- A wall just behind the clear dome of an underwater camera vehicle. It locates the front of the electronics tray (about 0.5 kg) in the hull and carries the camera's bracket.
- Datum: the hull's axis; heights up, seen from behind.
- The hull's lining has a 96.5 mm bore that opens forward to 98.5 mm. The step between them faces forward and stops the wall.
- Tray: two M3 threads in its end tabs, 26 mm to either side, 6 mm up.
- Camera bracket: bolts to the front by two M3 screws on the centreline, 16 and 23 mm up. They go in from the front, and no one can reach behind once the wall is fitted.
- Leads with small plugs must pass: one for video just above the tray's deck, which lies 2 to 4 mm below the axis, and two for servos below it, about 15 mm to either side.
- The dome shows up any bright surface behind it.
- 100 a year.

The job needs one flat disc, laser-cut from 1.9 mm 5052 sheet. Its diameter is 98 mm: it drops into the 98.5 mm opening and overlaps the step by 0.75 mm all round, which is enough to stop the tray.

Two 3.4 mm holes line up with the tray's threads. The bracket's screws need threads in the disc itself, since its back is out of reach in the hull. The sheet is too thin for a good M3 thread, so I drill two 4.2 mm holes for clinch nuts, pressed in from behind.

Three windows of 16 x 14 mm, with 3 mm corners, let the plugs through. One is centred 4 mm up and 8 mm to port, the others 14 mm down and 16 mm to either side. They leave whole metal round every screw.

The disc is tumbled to take the edge off the windows, then anodised black against reflections in the dome.

The part in CadQuery (millimetres):

```python
"""Front bulkhead."""

import cadquery as cq

PORT, STARBOARD = -1, 1
SIDES = (PORT, STARBOARD)
CLEAR = {2: 2.4, 2.5: 2.9, 3: 3.4, 4: 4.5, 6: 6.6}  # ISO 273 clearance holes
SEAT_D = 98.5
PLATE_T = 1.9
TRAY_W = 64
TAB_W = 12
TAB_SCREW_Z = 6
TAB_Y = (TRAY_W - TAB_W) / 2
CLINCH_D = 4.2
BULKHEAD_D = SEAT_D - 0.5
VIDEO_WINDOW, SERVO_WINDOWS, PLUG_WINDOW_SIZE = (-8, 4), ((-16, -14), (16, -14)), (16, 14)
SHELF_SCREW_ZS = (-23, -16)

TAB_SCREWS = [(side * TAB_Y, TAB_SCREW_Z) for side in SIDES]

windows = (
    cq.Workplane("XY")
    .pushPoints([VIDEO_WINDOW, *SERVO_WINDOWS])
    .rect(*PLUG_WINDOW_SIZE)
    .extrude(PLATE_T)
    .edges("|Z")
    .fillet(3)
)

bulkhead = (
    cq.Workplane("XY")
    .circle(BULKHEAD_D / 2)
    .pushPoints(TAB_SCREWS)
    .circle(CLEAR[3] / 2)
    .pushPoints([(0, -z) for z in SHELF_SCREW_ZS])
    .circle(CLINCH_D / 2)
    .extrude(PLATE_T)
    .cut(windows)
)

result = bulkhead
```
